This lever carries the lower jaw of a contact inserter. It rocks about 1° on a 10 mm pin and rides forward 25 mm with its ram. Datum: the pin's centre, x towards the jaw.

- Pin: two needle bearings, 14 mm outside and 10 long, within 21 mm along the pin.
- Spring: 7 mm coil below, at x 47, its top at z -2, pushing up with about 75 N.
- Roller: 12 mm, on a rocker in the frame, pressing down on the lever at z 26. Its contact moves from x 70 to x 45 as the ram advances.
- Jaw: back face at x 123.4, with a groove 10.06 wide and 2 deep. M3 screws at z -14 and -22.
- A fixed cutter covers x 105 to 123 down to z -7. The jaw rises 1.2 mm from level. Below, there is room to z -22 as far as x 55, except over two M5 screw heads at x 0 and x 30, which reach z -17, and to z -35 beyond.

The jaw also takes 40 N of push, 18 mm to one side. Twenty a year.

Forces are small, so shape and wear decide. 75 N at 47 mm gives 75 x 47/123 = 29 N of grip. I mill the lever in C45 as a 10 mm blade in one piece with its hub, and harden and grind only the pad under the roller.

The pad is flat from about x 30 to 75, so the roller stays on it through the whole stroke. Ahead of it the blade drops and runs forward between z -10 and -26. That passes 3 mm under the cutter, and still 1.8 mm when the jaw is up.

The hub is 19 mm across and 21 mm long, reamed right through for a bearing at each end. Their spacing resists the twist from the jaw's offset push. A blind pocket, 7.5 mm wide and 8 mm deep, keeps the spring in place. The blade's end enters the jaw's groove by 2 mm, so the groove keeps the jaw from rolling about the blade. The offset push tips the jaw about the edge of the blade's end, 5 mm from the two M3 screws. They hold it with 40 x (18 - 5)/5 = 104 N between them, which is little for M3.

CAD program (CadQuery, mm):

```python
"""Lower lever. The pin's centre, the brief's datum, lies at x 57, z -5 here."""

import cadquery as cq

PITCH = {3: 0.5, 4: 0.7, 5: 0.8, 6: 1, 8: 1.25, 10: 1.5, 12: 1.75, 16: 2}
CORE = {3: 2.5, 4: 3.3, 5: 4.2, 6: 5, 8: 6.8, 10: 8.5, 12: 10.2, 16: 14}
PRESS_FIT = 0.02
NEEDLE = (10, 14, 10)
LEVER_HUB = (19, 21)
LEVEL = -5
JAW_PIVOT = 57
PAD_Z = 21
LEVER_T = 10
CUT_X = 180
JAW_X = CUT_X + 0.4
JAW_GROOVE = 2
JAW_BOLTS = (14, 22)
JAW_SPRING_X = 104
JAW_SPRING_D = 7
JAW_SPRING_Z = -7
LEVER_END = JAW_X + JAW_GROOVE


def blind_tap(d, point, depth):
    """Cutter for a screw M d that starts at point on a face which looks to the right."""
    r, core, floor = d / 2, CORE[d] / 2, depth + 2 * PITCH[d]
    return (
        cq.Workplane("XY", origin=point)
        .polyline([(0, 0), (0, r), (-depth, r), (-depth, core), (-floor, core), (-floor - 0.6 * core, 0)])
        .close()
        .revolve(360, (0, 0), (1, 0))
    )


low = LEVEL - 10

# corners (x, z, radius)
corners = [
    (JAW_PIVOT - 10, low, 8),
    (113, low, 5),
    (129, LEVEL - 26, 5),
    (LEVER_END, LEVEL - 26, 0),
    (LEVER_END, low, 0),
    (134, low, 5),
    (134, PAD_Z, 2),
    (85, PAD_Z, 10),
    (JAW_PIVOT - 10, LEVEL + 10, 8),
]

lever = (
    cq.Workplane("XZ", origin=(0, LEVER_T / 2, 0))
    .polyline([(x, z) for x, z, r in corners])
    .close()
    .extrude(LEVER_T)
)
for x, z, r in corners:
    if r:
        lever = lever.edges("|Y").edges(cq.selectors.NearestToPointSelector((x, 0, z))).fillet(r)

hub = (
    cq.Workplane("XZ", origin=(JAW_PIVOT, LEVER_T / 2, LEVEL))
    .circle(LEVER_HUB[0] / 2)
    .extrude(LEVER_HUB[1])
)
lever = (
    lever.union(hub)
    .faces("<Y")
    .workplane(centerOption="CenterOfMass")
    .hole(NEEDLE[1] - PRESS_FIT)
)

spring_pocket = (
    cq.Workplane("XY", origin=(JAW_SPRING_X, 0, low))
    .circle((JAW_SPRING_D + 0.5) / 2)
    .extrude(JAW_SPRING_Z - low)
)
lever = lever.cut(spring_pocket)

for z in JAW_BOLTS:
    lever = lever.cut(blind_tap(3, (LEVER_END, 0, LEVEL - z), 7))

result = lever
```
